Inside a stage light's head, two effect wheels overlap in the beam. Design the plate that carries their motors and home sensors. Origin: beam axis at the plate's rear face; y towards the side plates, z forward. The light comes through a 3.5 mm gate 3.3 mm behind the plate; what reaches the front lens is under 8 mm wide at the plate.

The motors are NEMA 11: 28 mm square, 22 mm pilot, M2.5 on a 23 mm square. They stand in front of the plate with their shafts to the rear, at x ±21.7, y -12.5, turned so that one side faces the beam. Each wheel has a home magnet. Its sensor board sits in front of the plate, centred 19.5 mm beyond the motor's axis on the line from the beam, looks through the plate, and has two M3 screws 20 mm apart across that line.

Side plates have their inner faces at y ±44, with M3 screws at x ±21.5, z 7. A wire harness must pass at the +y side, near x 0. The covers leave x ±54 and y ±52. Stray light must not be reflected. 3,000 a year.

Two motors, two sensors and the beam all pass through one plane, so a flat plate with bent tabs is enough. I use 1.5 mm DC01, laser cut, bent and blackened against stray light.

Four tabs, two at each side, reach the side plates at y ±44. The plate therefore spans the head and ties both sides together. Tabs and sensor seats have 4.2 mm holes for clinched M3 nuts, as the sheet is too thin to tap well.

On the +y side the plate shrinks to two legs with 30 mm between them, and the harness passes there. On the other side it spreads to x ±53 to reach behind the sensors, just inside the covers.

Each motor has a 22.2 mm hole for its pilot and four 2.8 mm screw holes. Each sensor looks through a 9.5 x 11 mm window. The beam has an 11 mm hole.

The part in FreeCAD (millimetres):

```python
"""Wheel plate. It spans both side plates; the harness passes between its two legs."""

import math

import FreeCAD as App
import Part
from FreeCAD import Vector

THIN = 1.5
CLINCH = {3: (4.2, 6.3, 1.5), 4: (5.4, 7.9, 2), 6: (8.7, 11, 4)}  # self-clinching nuts: shank, body, height
M3_CLINCH = CLINCH[3][0]
SENSOR_PITCH = 20
SENSOR_WINDOW = (9.5, 11)
SMALL_MOTOR = (28, 23, 2.5, 16, 9)
PILOT = 22
SIDE_Y = 44
WHEEL_R = 25
WHEEL_TURN = 30
WHEEL_SENSOR_R = 19.5
GATE = 3.5
PLATE_SCREW_X = 21.5
TAB_H = 7

ORIGIN = Vector(0, 0, 0)
Z = Vector(0, 0, 1)


def both_sides(half):
    return [(-a, *rest) for a, *rest in half[::-1] if a] + half


def upright_edges(sheet):
    """The edges through the thickness of a flat sheet that lies on z = 0."""
    return [e for e in sheet.Edges if abs(e.CenterOfMass.z - THIN / 2) < 0.01]


def flange(t, width, height, corner=2):
    """A bend of radius t that starts at the origin along x, and its leg, which rises to that height."""
    s = math.sqrt(0.5)

    def at(x, z):
        return Vector(x, -width / 2, z)

    profile = Part.Wire([
        Part.Arc(at(0, 0), at(2 * t * s, 2 * t * (1 - s)), at(2 * t, 2 * t)).toShape(),
        Part.LineSegment(at(2 * t, 2 * t), at(2 * t, height)).toShape(),
        Part.LineSegment(at(2 * t, height), at(t, height)).toShape(),
        Part.LineSegment(at(t, height), at(t, 2 * t)).toShape(),
        Part.Arc(at(t, 2 * t), at(t * s, t * (2 - s)), at(0, t)).toShape(),
        Part.LineSegment(at(0, t), at(0, 0)).toShape(),
    ])
    leg = Part.Face(profile).extrude(Vector(0, width, 0))
    if corner:
        corners = [
            e for e in leg.Edges
            if e.CenterOfMass.z > height - 0.01 and abs(e.CenterOfMass.y) > width / 2 - 0.01
        ]
        leg = leg.makeFillet(corner, corners)
    return leg


def sensor_seat(hole):
    """The window that a Hall board looks through, and its two screw holes."""
    w, h = SENSOR_WINDOW
    window = Part.makeBox(w, h, THIN, Vector(-w / 2, -h / 2, 0))
    window = window.makeFillet(1, upright_edges(window))
    screws = [
        Part.makeCylinder(hole / 2, THIN, Vector(0, y, 0))
        for y in (-SENSOR_PITCH / 2, SENSOR_PITCH / 2)
    ]
    return Part.makeCompound([window] + screws)


def small_motor_seat():
    """Holes for a NEMA 11 face."""
    p = SMALL_MOTOR[1] / 2
    screws = [Part.makeCylinder(1.4, THIN, Vector(x, y, 0)) for x in (-p, p) for y in (-p, p)]
    return Part.makeCompound([Part.makeCylinder(PILOT / 2 + 0.1, THIN)] + screws)


def plate_tabs(places, width):
    """The tabs toward +y by which a cross plate is screwed to a side plate."""
    leg = flange(THIN, width, TAB_H + 4.5).rotated(ORIGIN, Z, 90)
    tabs = Part.makeCompound([leg.translated(Vector(x, SIDE_Y - 2 * THIN, 0)) for x in places])
    holes = [
        Part.makeCylinder(M3_CLINCH / 2, SIDE_Y, Vector(x, 0, z), Vector(0, 1, 0))
        for x, z in both_sides([(PLATE_SCREW_X, TAB_H)])
    ]
    return tabs.cut(holes)


edge, x = SIDE_Y - 2 * THIN, PLATE_SCREW_X
outline = both_sides([(9, 15), (x - 6.5, 24), (x - 6.5, edge), (x + 6.5, edge), (x + 6.5, 22), (53, -16), (40, -39), (x + 8, -edge)])
points = [Vector(a, b, 0) for a, b in outline]
plate = Part.Face(Part.makePolygon(points + points[:1])).extrude(Vector(0, 0, THIN))
plate = plate.makeFillet(2, [e for e in upright_edges(plate) if abs(e.CenterOfMass.y) < edge - 1])
plate = plate.cut(Part.makeCylinder(GATE + 2, THIN))

for turn in (-WHEEL_TURN, 180 + WHEEL_TURN):
    for seat, r in ((small_motor_seat(), WHEEL_R), (sensor_seat(M3_CLINCH), WHEEL_R + WHEEL_SENSOR_R)):
        plate = plate.cut(seat.translated(Vector(r, 0, 0)).rotated(ORIGIN, Z, turn))

tabs = plate_tabs((-x, x), 10)
result = plate.fuse([tabs, tabs.rotated(ORIGIN, Z, 180)]).removeSplitter()
Part.show(result)
```
